- Dark front panel of a robot's base, with windows for two depth cameras.
- Datum: robot centre on the floor, y rearward.
- Outer face continues the ring below: R399 through y −278, then R174 about (±66, −94); upright to z 286, then leaning in 14 mm by z 296.
- Ring's edge: z 261 back to y −172, then climbing to z 291 at y −135. A tongue rises in the middle, ±91 wide at z 261 and ±71 at its top, z 278.
- Deck: underside z 293, with a 3 mm foam strip 8–12 mm inside the base's outline.
- Steel tabs, 4 thick, faces at (±55, −250) and (±172, −208), 3.4 mm holes at z 283 and 276.
- Windows: 76 × 19 × 1.5, round-ended, centred at (±127, −246, 277), turned 22 degrees outward; cameras 68 × 17 lie 4 mm behind.
- Knocks, wiping; 2,000 a year.

The windows are turned outward and sit behind the curved face, so each lies at the bottom of a scoop that opens toward the camera's view. I mould the panel in PC-ABS, which takes knocks better than plain ABS, with 2.5 mm walls.

Everything is drawn straight forward. The opening behind each window is therefore cut along the robot and not along the camera's axis: about 61 × 14 mm, with draft, and no slides in the mould. A 1.6 mm rim round each window lies flush with it and hides its edge.

Four bosses reach back to the steel tabs. Their pilot holes start 5 mm deep, so a 19 mm screw bites over its last 10 mm, near the face. The top edge stops at about z 291, which squeezes the 3 mm foam to a little over 2. The gate hides under a small rib inside the lower edge. A shallow channel runs between the two scoops.

CAD program (CadQuery, mm):

```python
"""Fascia."""

import math
import cadquery as cq

THIN_WALL = 2.5
DRAFT = 0.012  # rise over run, 0.7 degrees
FILLET = 1.5  # inside corners of mouldings
SEAM = 0.3
GRIP = 10
BASE_HALF_W, BASE_HALF_L, NOSE_R, CORNER_R, NOSE_ANGLE = 250, 279, 400, 175, 17
CREASE_Z = 248
SHOULDER_Z = 286
RING_TOP = 290.8
DECK_Z = 296
FRONT_RING = [(200, 3, 16), (CREASE_Z, 1, 0), (SHOULDER_Z, 1, 0), (DECK_Z, 15, 0)]
RIM_ROOM = [(RING_TOP - 0.6, 8.5, 0), (DECK_Z, 8.5, 0)]  # inside rings and fascia; it leaves their top edge blunt
RIM_INSET = 8
FASCIA_LEAN = 0.05
FASCIA_Z, FASCIA_END_Y, TONGUE_Z = 261, (-172, -134), 278
FASCIA_GATE = (100, -261, FASCIA_Z - 0.2)  # under a rib inside its lower edge, where the stub of its gate clears the ring
CHANNEL_Z, CHANNEL_DEPTH = (279.5, 285.5), 0.8  # in the fascia, from eye to eye
EYE_AT, EYE_YAW, EYE_W, EYE_H = (127, -246, 277), 22, 76, 19  # windows of the two outer depth cameras
PANE_T, EYE_RIM_W = 1.5, 1.6
DECK_GASKET_W = 4
NOSE_TABS = [(-172, -208), (-55, -250), (55, -250), (172, -208)]  # x, y of the faces that ring and fascia sit on
NOSE_T = 4
FASCIA_SCREW_Z = (276, 283, 283, 276)
FRONT_SCREW_L = 19
EYE_COS = math.cos(math.radians(EYE_YAW))
FRONT = (0, -1, 0)


def level(z):
    """Lays an outline (x, y) at a height."""
    return lambda p: cq.Vector(p.x, p.y, z)


def facing(y, slope=0):
    """Stands an outline (x, z) across the robot; it may be swept back to the right."""
    return lambda p: cq.Vector(p.x, y + slope * p.x, p.y)


def side(x):
    """Stands an outline (y, z) along the robot."""
    return lambda p: cq.Vector(x, p.x, p.y)


def oblong(w, h, r=0, x=0, y=0):
    return [(x + w / 2, y - h / 2, r), (x + w / 2, y + h / 2, r), (x - w / 2, y + h / 2, r), (x - w / 2, y - h / 2, r)]


def corners(points):
    """Each corner (u, v) or (u, v, radius) as its place, its radius and the ways to its two neighbours."""
    places = [cq.Vector(p[0], p[1]) for p in points]
    for k, (p, here) in enumerate(zip(points, places)):
        yield here, p[2] if len(p) > 2 else 0, (places[k - 1] - here).normalized(), (places[(k + 1) % len(places)] - here).normalized()


def outline(points, on):
    """A closed wire with rounded corners."""
    turns = []
    for here, r, back, ahead in corners(points):
        half = back.getAngle(ahead) / 2
        reach, bulge = r / math.tan(half), r / math.sin(half) - r
        turn = [here + back * reach, here + (back + ahead).normalized() * bulge, here + ahead * reach] if r else [here]
        turns.append([on(p) for p in turn])
    edges = []
    for turn, following in zip(turns, turns[1:] + turns[:1]):
        if len(turn) == 3:
            edges.append(cq.Edge.makeThreePointArc(*turn))
        if (following[0] - turn[-1]).Length > 1e-6:
            edges.append(cq.Edge.makeLine(turn[-1], following[0]))
    return cq.Wire.assembleEdges(edges)


def grown(points, by):
    """The outline moved outward; radii follow."""
    sense = math.copysign(1, sum(a[0] * b[1] - b[0] * a[1] for a, b in zip(points, points[1:] + points[:1])))
    out = []
    for here, r, back, ahead in corners(points):
        before, after = cq.Vector(-back.y, back.x) * sense, cq.Vector(ahead.y, -ahead.x) * sense
        p = here + (before + after) * (by / (1 + before.dot(after)))
        out.append((p.x, p.y, max(r + by * math.copysign(1, ahead.cross(back).z * sense), 0.5) if r else 0))
    return out


def ruled(*wires):
    return cq.Workplane(obj=cq.Solid.makeLoft(list(wires), True))


def prism(points, on, way):
    face = cq.Face.makeFromWires(outline(points, on))
    return cq.Workplane(obj=cq.Solid.extrudeLinear(face, cq.Vector(*way)))


def drafted(points, start, end, lay=level, slope=DRAFT):
    """The outline at start, narrowing toward end by its draft (widening, if the slope is negative)."""
    return ruled(outline(points, lay(start)), outline(grown(points, -slope * abs(end - start)), lay(end)))


def across(profile):
    """A side profile (y, z) through the whole width."""
    return prism(profile, side(-300), (600, 0, 0))


def pin(at, way, d, length, slope):
    """A round that starts at a point and widens by its slope."""
    return cq.Workplane(obj=cq.Solid.makeCone(d / 2, d / 2 + slope * length, length, cq.Vector(*at), cq.Vector(*way)))


def boss(at, way, length, screw, sunk):
    """A cored boss for a thread-forming screw, from its seat toward the wall; the pilot hole is sunk."""
    start = (cq.Vector(*at) + cq.Vector(*way) * sunk).toTuple()
    return (
        pin(at, way, screw + 4.7, length, DRAFT)
        .cut(pin(at, way, screw + 1.8, sunk, -0.01))
        .cut(pin(start, way, 0.8 * screw, length - sunk, -0.01))
    )


def plan(inset, z, setback=0):
    """The front half of the base's plan, with draft at its open end."""
    reach = NOSE_R - CORNER_R
    corner = cq.Vector(reach * math.sin(math.radians(NOSE_ANGLE)), NOSE_R - BASE_HALF_L - reach * math.cos(math.radians(NOSE_ANGLE)))
    swell = BASE_HALF_W - CORNER_R - corner.x
    span = (swell**2 + corner.y**2) / (2 * swell)
    blend, end = math.degrees(math.asin(corner.y / span)), -math.degrees(DRAFT)
    arcs = [
        (cq.Vector(0, NOSE_R - BASE_HALF_L), NOSE_R, -90 - NOSE_ANGLE, NOSE_ANGLE - 90),
        (corner, CORNER_R, NOSE_ANGLE - 90, blend),
        (cq.Vector(BASE_HALF_W - CORNER_R - span, 0), span + CORNER_R, blend, end),
    ]
    runs = []
    for c, r, a0, a1 in arcs:
        angles = [math.radians(a) for a in (a0, (a0 + a1) / 2, a1)]
        runs.append([cq.Vector(c.x + (r - inset) * math.cos(a), c.y + (r - inset) * math.sin(a) + setback, z) for a in angles])
    last = runs[-1][-1]
    runs.append([last, cq.Vector(last.x + DRAFT * (100 - last.y), 100, z)])
    runs = [[cq.Vector(-p.x, p.y, z) for p in reversed(run)] for run in runs[:0:-1]] + runs
    runs.append([runs[-1][-1], runs[0][0]])
    return cq.Wire.assembleEdges([cq.Edge.makeThreePointArc(*run) if len(run) == 3 else cq.Edge.makeLine(*run) for run in runs])


def hull(levels, wall=0):
    """Half of a base cover as a solid, or the room that lies one wall inside it."""
    return ruled(*(plan(inset + wall, z - (0.24 * wall if z >= SHOULDER_Z else 0), setback) for z, inset, setback in levels))


def ring_room(levels, wall):
    """The room in a ring or in the fascia, with a fillet under its shoulder."""
    return (
        hull(levels[:-1] + RIM_ROOM, wall)
        .edges()
        .filter(lambda e: e.Center().y < 99 and SHOULDER_Z - 1 < e.Center().z < SHOULDER_Z)
        .fillet(FILLET)
    )


def over_rim(lean):
    """All that lies over the top edge of the fascia. The edge is level for the deck's gasket, and takes its draft by leaning across its width."""
    edges = [(RING_TOP - lean * (inset - RIM_INSET - DECK_GASKET_W / 2), inset, 0) for inset in (25, -5)]
    high = edges[-1][0]
    return across([(-300, high), (110, high), (110, 320), (-300, 320)]).union(hull(edges))


def fascia_space():
    """What the fascia takes of the ring: the front above a line, less the white tongue in the middle."""
    low, high = FASCIA_END_Y
    band = across([(-300, FASCIA_Z - 0.5), (low, FASCIA_Z + 1, 4), (high + 12, RING_TOP + 10), (-300, RING_TOP + 10)])
    tongue = [(100, FASCIA_Z - 8), (71, TONGUE_Z, 6), (-71, TONGUE_Z, 6), (-100, FASCIA_Z - 8)]
    return band.cut(drafted(tongue, -290, -240, facing, -DRAFT))


def eye_opening():
    """Behind the right-hand window, drawn along the robot so that the mould forms it."""
    x, y, z = EYE_AT
    return drafted(oblong((EYE_W - 10) * EYE_COS, EYE_H - 5, (EYE_H - 7) / 2, x, z), y - 22, y + 22, facing)


def eye_rim():
    """Round the right-hand window, flush with it."""
    x, y, z = EYE_AT
    slope, rise = math.tan(math.radians(EYE_YAW)), PANE_T / EYE_COS
    bore = oblong(EYE_W * EYE_COS + 1.4, EYE_H + 2 * SEAM, 8.5, x + SEAM, z)
    lay = lambda depth: facing(y - slope * x + depth, slope)
    return drafted(grown(bore, EYE_RIM_W), -rise, 0.5, lay, -0.1).cut(drafted(bore, 0.5, -rise, lay, -DRAFT))


def eye_pocket(wall=0):
    """The scoop round the right-hand depth camera's window."""
    x, y, z = EYE_AT
    slope = math.tan(math.radians(EYE_YAW))
    floor = [(x - 38, z - 10.5, 8), (x + 38, z - 10.5, 8), (x + 40, z + 10.5, 4), (x - 40, z + 10.5, 4)]
    mouth = [(x - 42, z - 14, 9), (x + 58, z - 14, 9), (x + 74, z + 14, 4), (x - 66, z + 14, 4)]
    back = y - slope * x + wall * math.hypot(1, slope)
    return ruled(outline(grown(floor, 0.85 * wall), facing(back, slope)), outline(grown(mouth, 0.85 * wall), facing(back - 17, slope)))


def fascia_channel():
    (low, high), face = CHANNEL_Z, FRONT_RING[1][1]
    floor = hull([
        (low - 1, face - CHANNEL_DEPTH, 0),
        (low + 1, face + CHANNEL_DEPTH, 0),
        (high - 1, face + CHANNEL_DEPTH, 0),
        (high + 1, face - CHANNEL_DEPTH, 0),
    ])
    return prism(oblong(2 * (EYE_AT[0] - 27), 60, 0, 0, -BASE_HALF_L), level(low - 0.5), (0, 0, high - low + 0.8)).cut(floor)


def eye_pockets(wall=0):
    return eye_pocket(wall).mirror("YZ", union=True)


def fascia_body(wall=0, pocket_wall=0):
    return hull(FRONT_RING, wall).cut(eye_pockets(pocket_wall))


fascia = (
    fascia_body()
    .cut(ring_room(FRONT_RING, THIN_WALL).cut(eye_pockets(THIN_WALL)))
    .cut(fascia_channel())
    .intersect(fascia_space())
    .cut(over_rim(FASCIA_LEAN))
    .union(eye_rim().mirror("YZ", union=True))
    .cut(eye_opening().mirror("YZ", union=True))
)

inside, (gate_x, gate_y, gate_z) = fascia_body(THIN_WALL / 2, THIN_WALL / 2), FASCIA_GATE
fascia = fascia.union(
    drafted(oblong(3.2, 8, 0, gate_x, gate_z), gate_y - 2.5, gate_y + 2, facing)
    .intersect(inside)
    .intersect(across(oblong(20, 8, 0, gate_y, gate_z + 4)))
)
for (x, y), z in zip(NOSE_TABS, FASCIA_SCREW_Z):
    fascia = fascia.union(boss((x, y, z), FRONT, 28, 2.9, FRONT_SCREW_L - NOSE_T - GRIP).intersect(inside))

result = fascia
```
